Hot food rides in a soft insulated bag inside a plastic tub, and this part is the bag's upright wall. The tub's floor runs into its walls with a 20 mm radius, which ends 10 mm above the bag's foot; there the tub measures 424 x 484 mm, with 39 mm corners, and it widens upward by 1.2 degrees a side; boxes of 400 x 400 mm stacked 270 mm high must go in, the wall stands on a separate 4 mm floor to which it is sewn, and its top edge, bound with a 6 mm strip, must not stand above the tub's rim, 282.5 mm over that floor. A divider crosses the bag 25 mm from its front wall. The crew lifts the bag out daily to reach the battery, and wipes off grease; 100 a year.

Insulation, a wipeable face and no tooling point to foil-faced felt, cut flat and sewn. A wall of 4 mm leaves 410 mm between the sides for the 400 mm boxes; thicker felt would soon make them jam.

The wall is a single strip about 1.72 m long and 276.5 mm high. It is laid round a form with 32 mm corners, which makes 36 mm outside the felt, so nothing has to be stretched or darted. Outside it measures 418 x 478 mm, which leaves 3 mm to the tub where its floor radius ends, and a little less below. I keep it upright although the tub widens, so the gap grows toward the top and the bag comes out without dragging.

The strip's ends meet in the middle of the front wall. There the divider hides the seam, and no box rubs on it.

CAD program (build123d, mm):

```python
"""Liner."""

import math
from functools import cache
from build123d import *

HEM_Z = 214
WALL = 2.5
BOND = 0.1
BAY_HALF = 218
BAY_SPAN = (-346, 150)
BAY_R = 45
BAY_DRAFT = 1.2
RIM_Z = 516
LINER_T = 4
LINER_TOP = 510
LINER_INSET = 3
MAT_T = 10
DECK_T = 3
DECK_Z = HEM_Z + DECK_T
CUT = Mode.SUBTRACT


def level(z):
    return Plane.XY.offset(z)


def oblong(u0, u1, v0, v1, r=0):
    return [(u0, v0, r), (u1, v0, r), (u1, v1, r), (u0, v1, r)]


def outline(plane, corners):
    """A sketch from corners (u, v) or (u, v, radius)."""
    with BuildSketch() as sketch:
        Polygon(*[c[:2] for c in corners], align=None)
        for c in corners:
            if len(c) > 2 and c[2]:
                fillet(sketch.vertices().sort_by_distance((c[0], c[1], 0))[0], c[2])
    return plane * sketch.sketch


def prism(plane, corners, depth, mode=Mode.ADD):
    extrude(outline(plane, corners), amount=depth, dir=plane.z_dir, mode=mode)


def block(x0, x1, y0, y1, z0, z1, mode=Mode.ADD):
    prism(level(min(z0, z1)), oblong(*sorted((x0, x1)), *sorted((y0, y1))), abs(z1 - z0), mode)


def bay_outline(z, grow):
    g = grow - (RIM_Z - z) * math.tan(math.radians(BAY_DRAFT))
    return level(z), oblong(-BAY_HALF - g, BAY_HALF + g, BAY_SPAN[0] - g, BAY_SPAN[1] + g, BAY_R + g)


LINER_FLOOR_Z = DECK_Z + WALL + MAT_T + LINER_T


def liner_outline(inset=0):
    return bay_outline(LINER_FLOOR_Z - LINER_T, -LINER_INSET - inset)[1]


@cache
def make_liner():
    """The wall of the bag: one flat strip, sewn into a ring behind the divider and then to its floor.
    Drawn in its place in the robot: y points forward, z up from the street, and the top of the bag's floor lies at z = 233.5."""
    with BuildPart() as part:
        prism(level(LINER_FLOOR_Z), liner_outline(), LINER_TOP - LINER_FLOOR_Z)
        prism(level(LINER_FLOOR_Z), liner_outline(LINER_T), LINER_TOP - LINER_FLOOR_Z, CUT)
        block(-BOND, BOND, 0, 200, LINER_FLOOR_Z, LINER_TOP, CUT)
    return part.part


result = make_liner()
```
